In a closed holding brake, eight springs push a friction disc against this part with 2,640 N. Datum is the face that the disc touches.

The disc's lining runs from 90 to 110 mm diameter. The part stands on four spacers, 9 across, on radius 60.5 and a quarter turn apart, and is held by M5 screws. Midway between these, on the same radius, four M6 cap screws with 10 mm heads must pass through the closed brake to fix it in the motor. A splined hub 52 across turns in the middle and reaches 2.8 past the datum.

A bracket bore of 135 surrounds the part, and the next cover begins 5.3 behind the datum. Half the brake's torque, about 46 N m, goes through it. The disc must meet it flat. 3,000 a year.

Space behind the disc decides most of this part. A plate 4.7 mm thick leaves 0.6 to the cover, and countersunk screws keep the heads inside that thickness. The sinks are 11.2 across and leave about 1.8 mm of straight hole.

It is S235 plate, laser-cut, drilled and countersunk in a jig, then ground on the friction face so that the disc lies flat. A black finish follows.

The outside is 134, half a millimetre clear of the bracket all round. The 54 mm bore clears the hub by 1 mm. Four notches, 11.5 wide and open at the rim, let the M6 heads through. They end at radius 54.75, so the lining keeps practically its whole face.

Between spacers the ring works as a beam about 95 mm long under 660 N. Taken as straight and fixed at both ends, it sees about 50 MPa beside a screw hole, well within mild steel.

CAD program (build123d, mm):

```python
"""End plate."""

import math
from build123d import *

CLEAR = {2.5: 2.7, 3: 3.4, 4: 4.5, 5: 5.5, 6: 6.6, 10: 11}
BRAKE_D = 134
BRAKE_R = 60.5
MOUNT_ANGLES = range(79, 360, 90)
SPACER_ANGLES = range(34, 360, 90)
MOUNT_NOTCH_W = 11.5
END_PLATE_T = 4.7
PLATE_BORE = 54
SINK_D = 11.2  # ISO 10642 M5


def polar(r, angle):
    return r * math.cos(math.radians(angle)), r * math.sin(math.radians(angle))


def circle_of(r, angles):
    return [polar(r, a) for a in angles]


SPACER_HOLES = circle_of(BRAKE_R, SPACER_ANGLES)


def annulus(bore, outside, z=0):
    with BuildSketch(Plane.XY.offset(z)) as sketch:
        Circle(outside / 2)
        Circle(bore / 2, mode=Mode.SUBTRACT)
    return sketch.sketch


def notched_plate(outside, *notches):
    """notches: (width, angles) in its rim. Through those at MOUNT_ANGLES the closed brake is screwed in."""
    with BuildSketch() as face:
        add(annulus(PLATE_BORE, outside))
        for width, angles in notches:
            with PolarLocations(BRAKE_R + width, len(angles), start_angle=angles[0]):
                SlotCenterToCenter(2 * width, width, mode=Mode.SUBTRACT)
    return face.sketch


def end_plate_face():
    return notched_plate(BRAKE_D, (MOUNT_NOTCH_W, MOUNT_ANGLES))


with BuildPart() as plate:
    extrude(end_plate_face(), END_PLATE_T)
    with Locations(Plane.XY.offset(END_PLATE_T)), Locations(*SPACER_HOLES):
        CounterSinkHole(CLEAR[5] / 2, SINK_D / 2, counter_sink_angle=90)

result = plate.part
```
